A roll of printer ribbon turns on a spool, and the spool turns on this fixed axle. A friction ring between axle and spool keeps the ribbon tight.

Everything is measured from the face of the upright plate that carries the axle.
- The plate is 10 mm thick, with an 8 mm seat 4 mm deep, and an M5 x 20 countersunk screw from behind.
- The spool has two plain plastic bushes of 8.04 mm bore, at 13 to 23 mm and 82 to 92 mm.
- The friction ring, 32 mm outside and 3 mm thick, is glued to the axle at 10 mm and needs a flat, square backing.
- A shoulder screw with an M5 thread 9.5 mm long is tightened against the axle's end at 92 mm and holds the brake's spring.
- A 5 mm sensor stands 20 mm from the axis.
- Roll, spool and ribbon pull: 14 N at 110 mm.
- 100 a year.

I turn shaft and backing flange in one piece, so that the flange runs square to the bushes. A separate flange would need its own fit and fixing. Stainless 303 cuts freely and gives plastic bushes a surface that doesn't rust.

The flange is 32 mm across, as wide as the friction ring, and 10 mm thick. It passes the sensor with 1.5 mm to spare. Its wide foot on the plate also takes the overhanging load. A spigot of 7.96 mm, 3.5 mm long, centres the axle without touching the seat's bottom.

The shaft is 7.98 mm and ends at 92 mm. At the flange, where the rear thread makes it hollow, 14 N x 100 mm bends it with 1,400/42 = 33 MPa, and its end sinks by about 0.1 mm, which the ribbon tolerates.

Both ends have M5 threads 15 mm deep. The rear screw enters 13.5 mm and so tightens before it meets the bottom. The front one lets the shoulder screw seat on the end face, which fixes the spring's length.

CAD program (FreeCAD, mm):

```python
"""Ribbon axle."""

import FreeCAD as App
import Part
from FreeCAD import Vector

PITCH = {2.5: 0.45, 3: 0.5, 4: 0.7, 5: 0.8, 6: 1, 8: 1.25, 10: 1.5, 12: 1.75}  # ISO 261, coarse
LEAD_IN = 0.5
PRESS = 0.02  # taken off the shaft, on which the spool's bushes turn freely
SLIP = 0.04  # taken off a shaft or spigot that slides into its hole
SHAFT_TO = 92
CLUTCH_FACE = 10
SPIGOT_D = 8
SPIGOT_L = 3.5
SPOOL_SHAFT_D = 8
SPOOL_FELT = 32


def half_section(points):
    """Half of a turned piece's section: (diameter, z), or (diameter, z, chamfer)."""
    line = []
    for k, point in enumerate(points):
        here = Vector(point[0] / 2, 0, point[1])
        ways = [(Vector(points[j % len(points)][0] / 2, 0, points[j % len(points)][1]) - here).normalize() for j in (k - 1, k + 1)]
        line += [here + way * point[2] for way in ways] if len(point) > 2 else [here]
    return Part.Face(Part.makePolygon(line + [line[0]]))


def turn(points):
    return half_section(points).revolve(Vector(0, 0, 0), Vector(0, 0, 1), 360)


def sink(place, steps):
    """A stepped hole at a place: (diameter, depth) from the mouth down to the tip."""
    tool = turn([(0, 0), *[(d, -depth) for d, depth in steps]])
    return tool.transformed(place.toMatrix())


def tap(place, m, depth):
    """A blind thread, with its core hole three pitches deeper."""
    core, deep = round((m - PITCH[m]) * 20) / 20, depth + 3 * PITCH[m]
    return sink(place, [(m, 0), (m, depth), (core, depth), (core, deep), (0, deep + 0.3 * core)])


shaft = turn([(0, -SPIGOT_L), (SPIGOT_D - SLIP, -SPIGOT_L, LEAD_IN), (SPIGOT_D - SLIP, 0), (SPOOL_FELT, 0, LEAD_IN), (SPOOL_FELT, CLUTCH_FACE), (SPOOL_SHAFT_D - PRESS, CLUTCH_FACE),
              (SPOOL_SHAFT_D - PRESS, SHAFT_TO, LEAD_IN), (0, SHAFT_TO)])
shaft = shaft.cut(tap(App.Placement(Vector(0, 0, -SPIGOT_L), App.Rotation(Vector(1, 0, 0), 180)), 5, 15))
shaft = shaft.cut(tap(App.Placement(Vector(0, 0, SHAFT_TO), App.Rotation()), 5, 15))

result = shaft
Part.show(result)
```
